Small parts get lost when they are washed loose, so a parts washer needs a basket that stands on its work shelf and lifts out by hand.

Datum: the centre of the basket's seat, on top of the shelf's deck.

- Seat: four 15 mm holes in the 1.2 mm deck, at 100 mm centres across and 218 mm front to back. The basket must not slide.
- The deck drains through 6 mm holes, 48 x 40 mm apart.
- Parts at least 5 mm thick in every direction must stay in, while cleaner runs out.
- Room: 104 mm to the right, where the lid's stay folds down; 124 mm to the left; 157 mm to the rear; 120 mm up.
- Load: at worst the shelf's whole 200 N.
- It is wetted by water-based cleaner with oil and fuel in it.
- 20,000 a year.

I draw the basket in one piece from 0.8 mm steel of the DC01 family, in the deep-drawing grade DC04. It is 152 x 270 mm and 91 mm high. With 25 mm corners the depth is 3.6 corner radii, which one draw can reach.

Twelve slots, 40 x 4 mm, are pierced in the floor. They let cleaner out and hold back anything 5 mm thick.

Four hollow feet are pressed down from the floor. Each widens from 12 to 16.8 mm, so it centres itself in a 15 mm hole and sinks 1.5 mm. The feet are 2.4 mm high, which leaves the floor 0.9 mm above the deck. Cleaner can run through that gap to the shelf's holes. Under a heavy load the floor can sag only that far before it rests on the deck.

The rim turns out 5 mm to stiffen the edge and give fingers a hold. It makes the basket 162 x 280 mm overall, inside its room. The finish is powder coating.

CAD program (build123d, mm):

```python
"""Basket. The origin is the centre of the floor's underside, 0.9 mm above the datum on the deck; x runs to the right, y to the rear."""

from build123d import *

BASKET_L = 152
BASKET_W = 270
BASKET_H = 91
BASKET_R = 25
BASKET_T = 0.8
BASKET_WALL = [(-12, BASKET_T / 2), (-BASKET_T / 2, BASKET_T / 2, 8), (-BASKET_T / 2, BASKET_H - BASKET_T / 2, 3.2), (5, BASKET_H - BASKET_T / 2)]
SLOT_L, SLOT_W, SLOT_GRID = 40, 4, (54, 34, 2, 6)
FOOT_D = 12
FOOT_H = 2.4
FOOT_GRID = (100, 218, 2, 2)
DOWN = (Align.CENTER, Align.CENTER, Align.MAX)


def bent(middle, t):
    """The section of a sheet whose middle line runs through (x, y, inside radius)."""
    with BuildSketch() as section:
        with BuildLine():
            FilletPolyline([p[:2] for p in middle], radius=[p[2] + t / 2 for p in middle[1:-1]])
        trace(line_width=t)
    return section.sketch


def drawn(length, width, radius, wall, t):
    """A drawn pan. The wall's middle line is given as (outward from the plan, height, inside radius)."""
    inset, level = wall[0]
    with BuildSketch() as plan:
        RectangleRounded(length, width, radius)
    with BuildPart() as pan:
        with BuildSketch(Plane.XZ.shift_origin((length / 2, 0, 0))):
            add(bent(wall, t))
        sweep(path=plan.wire())
        with BuildSketch(Plane.XY.offset(level)):
            RectangleRounded(length + 2 * inset, width + 2 * inset, radius + inset)
        extrude(amount=t / 2, both=True)
    return pan.part


def basket_shell(wall):
    with BuildPart() as shell:
        add(drawn(BASKET_L, BASKET_W, BASKET_R, wall, BASKET_T))
        for level, mode in ((0, Mode.ADD), (BASKET_T, Mode.SUBTRACT)):
            with Locations((0, 0, level)), GridLocations(*FOOT_GRID):
                Cone(FOOT_D / 2, FOOT_D / 2 + FOOT_H, FOOT_H, align=DOWN, mode=mode)
    return shell.part


with BuildPart() as basket:
    add(basket_shell(BASKET_WALL))
    with BuildSketch(), GridLocations(*SLOT_GRID):
        SlotOverall(SLOT_L, SLOT_W)
    extrude(amount=BASKET_T, mode=Mode.SUBTRACT)

result = basket.part
```
